- This closes the front end of a sealed skid tube that slides over sea beds and bumps into walls, at up to 300 m (3 MPa).
- The tube is PVC-U, 50 mm across. Depths from its end face: M45 x 1.5 thread to 11 mm, clearance groove to 14 mm, smooth 42 mm bore from 15.5 to 27 mm.
- A loose steel keel inside ends 26.5 mm deep and may strike the closure in a knock.
- It also carries up to two trim discs on the axis, inside the tube: 30 mm across, 3.04 mm thick, held by an M6 x 20 screw.
- It is opened for service with a pin spanner, and must seal again each time.
- 200 a year.

Acetal suits a part that is screwed in and out of PVC-U, takes knocks and stays in sea water. It is turned from black rod, spigot first.

Two O-rings of 2 mm cord seal in the 42 mm bore, beyond the thread, so the thread may flood. At depth the water pushes the cap in with 3 x π/4 x 42² = 4.2 kN. The head's shoulder passes this to the tube's end face at about 11 MPa.

The nose is round and 22 mm high, so it rides over edges. The spigot ends 26 mm deep, just short of the keel. A 31 mm pocket takes the discs and leaves 4 mm of wall under the O-ring grooves, where the hoop stress is about 16 MPa. The screw's thread is tapped 19 mm into the solid head, enough with one disc or two. Two 3.5 mm holes, 28 mm apart, take the spanner.

The model, in OpenSCAD:

```openscad
// Skid cap. z = 0 is the tube's end face, and z points out of the tube, so depths in the tube are negative.

$fn = 96;
eps = 0.01;

LEAD = 0.5;  // lead-in chamfer
PLAY = 0.1;  // off the diameter of each sealed spigot
TAP_D = 6;
TAP_PITCH = 1.0;  // ISO 261 coarse pitch
GLAND_W = 2.7;  // O-ring gland for 2 mm cord
GLAND_DEPTH = 1.55;
SKID_D = 50;
CAP_H = 22;
SKID_SEAT_D = 42;
SKID_THREAD = 45;
SKID_PITCH = 1.5;
SKID_THREAD_L = 11;
CAP_SPIGOT_L = 26;
CAP_GLANDS = [-17.5, -22];
CAP_POCKET_D = 31;
CAP_FLOOR = -6;
CAP_TAP_L = 19;
SPANNER_R = 14;
SPANNER_D = 3.5;
SPANNER_FLOOR = 12;

// Bore for a female thread.
function minor(d, pitch) = d - pitch;

// Diameter of a male thread's relief groove.
function relief(d, pitch) = d - 1.6 * pitch;

function tap_drill_depth(length, pitch) = length + 3 * pitch;

// Revolves an outline of [diameter, place along the axis].
module spin(points)
    rotate_extrude()
        polygon([for (p = points) [p[0] / 2, p[1]]]);

module rod(d, z0, z1)
    translate([0, 0, z0])
        cylinder(d = d, h = z1 - z0);

module groove(root_d, z0, z1)
    spin([[root_d, z0], [root_d + 8, z0], [root_d + 8, z1], [root_d, z1]]);

// O-ring grooves on a spigot that seals in bore_d.
module glands(bore_d, places)
    for (z = places)
        groove(bore_d - 2 * GLAND_DEPTH, z - GLAND_W / 2, z + GLAND_W / 2);

// A blind tapped hole down from the present place.
module tapped(d, pitch, length) {
    rod(d, -length, 1);
    rod(minor(d, pitch), -tap_drill_depth(length, pitch), 0);
}

// The domed head, its underside on z = 0.
module head() {
    dome_r = (pow(SKID_D / 2, 2) + pow(CAP_H, 2)) / (2 * CAP_H);
    sweep = atan2(SKID_D / 2, dome_r - CAP_H);
    steps = 32;
    spin(concat(
        [[0, 0], [SKID_D, 0]],
        [for (i = [steps - 1 : -1 : 0])
            let (a = sweep * i / steps)
            [2 * dome_r * sin(a), CAP_H - dome_r + dome_r * cos(a)]]
    ));
}

// The threaded and sealed spigot, with the thread's relief under the head.
module spigot() {
    spigot_d = SKID_SEAT_D - PLAY;
    root = relief(SKID_THREAD, SKID_PITCH);
    spin([
        [0, -CAP_SPIGOT_L],
        [spigot_d - 2 * LEAD, -CAP_SPIGOT_L],
        [spigot_d, 1 - CAP_SPIGOT_L],
        [spigot_d, -SKID_THREAD_L - SKID_PITCH],
        [SKID_THREAD, -SKID_THREAD_L],
        [SKID_THREAD, -2 * SKID_PITCH],
        [root, -2 * SKID_PITCH],
        [root, eps],
        [0, eps]
    ]);
}

// The round head, the threaded and sealed spigot, and a pocket up to floor.
module cap_body(floor_z)
    difference() {
        union() {
            head();
            spigot();
        }
        glands(SKID_SEAT_D, CAP_GLANDS);
        rod(CAP_POCKET_D, -CAP_SPIGOT_L - eps, floor_z);
        for (a = [0, 180])
            rotate([0, 0, a])
                translate([SPANNER_R, 0, 0])
                    rod(SPANNER_D, SPANNER_FLOOR, CAP_H);
    }

difference() {
    cap_body(CAP_FLOOR);
    translate([0, 0, CAP_FLOOR])
        rotate([180, 0, 0])
            tapped(TAP_D, TAP_PITCH, CAP_TAP_L);
}
```
